- Ties the input hub of a strain wave reducer to its motor's shaft, so that it can't creep along the shaft either way. A key carries the torque.
- Datum: the shaft's end face. The hub, 30 mm across, ends flush with it.
- Shaft: 14 mm, with an M4 thread 12 mm deep in its end.
- Hub: three M3 threads, 10 mm deep, equally spaced on a 23 mm circle.
- Room: 48 mm across, and 14 mm above the datum with the screw heads.
- Turns at up to 5,000 rpm, in the reducer's grease.
- Two in each robot, 2,000 a year.

The shaft has no shoulder for the hub to rest on, so one central screw would only keep the hub from coming off. The washer therefore bridges both parts: an M4 screw pulls it onto the shaft and three M3 screws pull the hub against it. The hub is then held in both directions.

It is a plain disc of S235, 3 mm thick and 33 mm across, cut by laser with all four holes. The holes are clearance size, 4.5 and 3.4 mm, so the washer never fights the key over the hub's position. A round outline with three even holes is balanced enough for 5,000 rpm.

Burrs or flaking plating would end up in the grease and the teeth. The discs are tumbled and then blackened, not zinc plated.

CAD program (FreeCAD, mm):

```python
"""Generator washer."""

import math

import FreeCAD as App
import Part
from FreeCAD import Vector

CLEAR = {3: 3.4, 4: 4.5, 5: 5.5, 6: 6.6, 8: 9, 10: 11}  # ISO 273
GENERATOR_CIRCLE = 23
GENERATOR_WASHER_D, GENERATOR_WASHER_T = 33, 3


def polar(radius, angle, centre=(0, 0)):
    return centre[0] + radius * math.cos(math.radians(angle)), centre[1] + radius * math.sin(math.radians(angle))


def bolt_circle(diameter, count, start=0, centre=(0, 0)):
    return [polar(diameter / 2, start + 360 * k / count, centre) for k in range(count)]


GENERATOR_HOLES = bolt_circle(GENERATOR_CIRCLE, 3, 60)

washer = Part.makeCylinder(GENERATOR_WASHER_D / 2, GENERATOR_WASHER_T)
holes = [Part.makeCylinder(CLEAR[4] / 2, GENERATOR_WASHER_T + 2, Vector(0, 0, -1))]
for x, y in GENERATOR_HOLES:
    holes.append(Part.makeCylinder(CLEAR[3] / 2, GENERATOR_WASHER_T + 2, Vector(x, y, -1)))

result = washer.cut(holes)
Part.show(result)
```
